Hang a drone's tilting pilot camera under the floor of its nose. Datum: the tilt axis at the camera's middle; x along the axis, y forward, z up.

1. The tilt servo's end face is at x 56 and looks away from the camera. It has two M3 threads, 6 mm deep, at y ±9, z 0.
2. The nose floor is flat, at z 32. It has two holes for 2.9 mm thread-forming screws at x 70, y ±10, driven from below.
3. Servo, camera and its holder weigh about 100 g. The camera and holder, 65 g of that, centre near x 0.
4. Hard landings reach 10 g.
5. Outdoors, under the nose, in spray and dust.
6. 1,000 a year.

Two flat faces at right angles need only a bent angle. I cut it from 1.5 mm 5052-H32 sheet, which takes an inside bend as tight as its thickness. At 1,000 a year it needs no tool of its own.

The upright leg lies on the servo's face and the foot turns away from the camera. Both foot screws are then reached from below, past the servo.

The piece is 32 mm wide, which leaves metal round the holes at y ±9 and ±10. The weight hangs off to one side and bends the foot at its screws by about 52 N mm. Across the two 3.4 mm holes that is 5.5 MPa, or 55 MPa in a 10 g landing, well within this alloy.

The leg ends 11 mm below the axis, enough to surround the servo's screws. The free corners are rounded to 4 mm, and the bracket is anodised.

The model, in build123d:

```python
"""Camera bracket."""

from functools import cache
from math import radians, tan
from build123d import *

CLEAR = {3: 3.4, 4: 4.5, 5: 5.5, 6: 6.6}  # clearance holes
CAMERA_DROP = 32
SERVO_TO = 56
SERVO_SCREW = 9
BRACKET_T, BRACKET_W, FOOT_END, FOOT_SCREW = 1.5, 32, 78, (70, 10)


def peg(d, z0, z1, draft=0, at=(0, 0)):
    """A round of diameter d at z0 that narrows by its draft toward z1."""
    foot, h = Plane((*at, z0), x_dir=(1, 0, 0), z_dir=(0, 0, z1 - z0)), abs(z1 - z0)
    return Solid.make_cone(d / 2, d / 2 - h * tan(radians(draft)), h, foot) if draft else Solid.make_cylinder(d / 2, h, foot)


def rod(d, start, way, length):
    return Solid.make_cylinder(d / 2, length, Plane(start, z_dir=way))


def rounded_outline(corners):
    """A face from corners (x, y, radius)."""
    with BuildSketch() as outline:
        Polygon(*[c[:2] for c in corners], align=None)
        for x, y, r in corners:
            if r:
                fillet(outline.vertices().sort_by_distance((x, y, 0))[0], r)
    return outline.sketch


def angle_piece(x, z, to_x, to_z):
    """A sheet angle, BRACKET_W wide, with its outer corner at (x, z)."""
    i, k, t = (1 if to_x > x else -1), (1 if to_z > z else -1), BRACKET_T
    with BuildPart() as angle:
        with BuildSketch(Plane.XZ):
            add(rounded_outline([(x, to_z, 0), (x, z, 2 * t), (to_x, z, 0), (to_x, z + k * t, 0), (x + i * t, z + k * t, t), (x + i * t, to_z, 0)]))
        extrude(amount=BRACKET_W / 2, both=True)
        fillet([e for e in angle.edges() if abs(e.length - t) < 1e-6], 4)
    return angle.part


LEG_END = 11


@cache
def make_camera_bracket():
    with BuildPart() as bracket:
        add(angle_piece(SERVO_TO, CAMERA_DROP, FOOT_END, -LEG_END))
        for side in (1, -1):
            add([rod(CLEAR[3], (SERVO_TO, side * SERVO_SCREW, 0), (1, 0, 0), 3), peg(CLEAR[3], CAMERA_DROP, 0, 0, (FOOT_SCREW[0], side * FOOT_SCREW[1]))], mode=Mode.SUBTRACT)
    return bracket.part


result = make_camera_bracket()
```
